The steel front of a snack-bar waffle iron needs a dark, wipeable facing that stands batter splashes and daily cleaning. The flat to be covered is 380 x 94 mm between two bends. From its centre, at half height, lamps with 12 mm bodies and 15 mm bezels sit at x -60 and -30. Spindles of 6 mm pass at x 20 (thermostat) and 95 (timer), each between two M4 screws 28 mm apart. The thermostat's screws bear on a dial ring that lies over the facing; the timer's 8 mm heads must bear on the steel itself. We need 3,000 a year.

Dark grey polycarbonate film, 0.5 mm thick and self-adhesive, wipes clean and needs only a steel-rule die. I make it 379 x 94, which leaves 0.5 mm at each end so that no edge overhangs, and round the corners to 1 mm.

The lamp holes are 12.2 mm, hidden by the 15 mm bezels, and the spindle holes 10 mm. The holes for the screws differ on purpose. At the thermostat they are 4.5 mm, since the dial covers them and spreads the load. At the timer they are 9 mm, so the 8 mm heads pass through and clamp steel on steel, not a film that can creep. The narrowest web, beside the timer's spindle, is 4.5 mm, which a rule die cuts without trouble.

The part in CadQuery (millimetres):

```python
"""Overlay."""

import cadquery as cq

BASE_T = 1.5  # thickness of the steel front
CLEAR = {3: 3.4, 4: 4.5, 5: 5.5, 8: 9}  # clearance holes
BASE_W = 380
BASE_H = 100
PANEL_Z = -BASE_H / 2
GREEN_X, AMBER_X, THERMOSTAT_X, TIMER_X = -60, -30, 20, 95
LAMP_HOLE, SPINDLE_HOLE, HEAD_HOLE = 12.2, 10, 9
CONTROL_SPAN = 28  # two M4 screws, as on standard thermostats and timers
OVERLAY_W, OVERLAY_H, OVERLAY_T, OVERLAY_R = BASE_W - 1, BASE_H - 4 * BASE_T, 0.5, 1  # it lies between the bends
CONTROL_SCREWS = [x + s * CONTROL_SPAN / 2 for x in (THERMOSTAT_X, TIMER_X) for s in (-1, 1)]
PANEL_HOLES = [(GREEN_X, PANEL_Z, LAMP_HOLE), (AMBER_X, PANEL_Z, LAMP_HOLE),
               (THERMOSTAT_X, PANEL_Z, SPINDLE_HOLE), (TIMER_X, PANEL_Z, SPINDLE_HOLE)]
OVERLAY_HOLES = [(x, 0, d) for x, _, d in PANEL_HOLES] + [(x, 0, CLEAR[4] if x < THERMOSTAT_X + CONTROL_SPAN else HEAD_HOLE) for x in CONTROL_SCREWS]

film = (
    cq.Workplane("XY")
    .box(OVERLAY_W, OVERLAY_H, OVERLAY_T, centered=(True, True, False))
    .edges("|Z")
    .fillet(OVERLAY_R)
)
for x, y, d in OVERLAY_HOLES:
    film = film.faces(">Z").workplane(origin=(x, y, 0)).hole(d)

result = film
```
